The back of an electric griddle needs a removable closure that also lets warm air out. It lies against the rear flanges of the two side panels, which have M5 nuts at x ±402, z 95 and 235 (x from the middle, z up from the bench). The body is 850 wide. Below, the floor's rear flange reaches up to z 80 in the same plane, and its cable and water fittings stay put when the closure comes off. Above, the worktop's edge turns in at z 260 and overhangs the closure by 13 mm. At least 55 cm² of free outlet is needed, as high as it will go, and no finger may reach the live parts inside. There is no load beyond handling, but water drips off the worktop and the air is greasy. Yearly need: 300.

A flat sheet is enough, because flanges on the neighbours already stiffen all four fixing points. I take 1.5 mm 304, laser-cut, with no bends.

It is 844 mm wide, 3 mm short of the body at each side, and runs from z 70 to 258.5. That laps the floor's flange by 10 mm and leaves 1.5 mm under the worktop's edge, so it goes on straight from behind. The four screw holes are 6.5 mm for M5, to take up the spread of two folded sides.

Warm air collects under the worktop, so the outlet is a row of 22 upright slots, 50 x 6 mm, ending 20 mm below the top edge, where the overhang keeps drips off. Together they open 64 cm². At 6 mm wide they keep a finger out, and the 24 mm of sheet between them keeps the panel stiff.

The part in CadQuery (millimetres):

```python
"""Rear sheet, drawn flat: y is the height above the bench, and z = 0 is the outer face, with z into the body."""

import cadquery as cq

W = 850
H = 315
T = 1.5
SKIRT = 55
EAVE = H - SKIRT
UPSTAND = 80
REAR_SCREWS = [(x, z) for x in (-402, 402) for z in (95, 235)]
VENT, VENT_PITCH, VENTS = 6, 15, 44  # width, pitch and count of the air inlets at the front; the outlet here has half as many, at twice the pitch
M5_HOLE = 6.5

low, high = UPSTAND - 10, EAVE - T
sheet = (
    cq.Workplane("XY")
    .center(0, (low + high) / 2)
    .rect(W - 4 * T, high - low)
    .extrude(T)
    .edges("|Z")
    .fillet(2)
)
screws = cq.Workplane("XY").pushPoints(REAR_SCREWS).circle(M5_HOLE / 2).extrude(T)
vents = (
    cq.Workplane("XY")
    .center(0, high - 45)
    .rarray(2 * VENT_PITCH, 1, VENTS // 2, 1)
    .slot2D(50, VENT, 90)
    .extrude(T)
)

result = sheet.cut(screws).cut(vents)
```
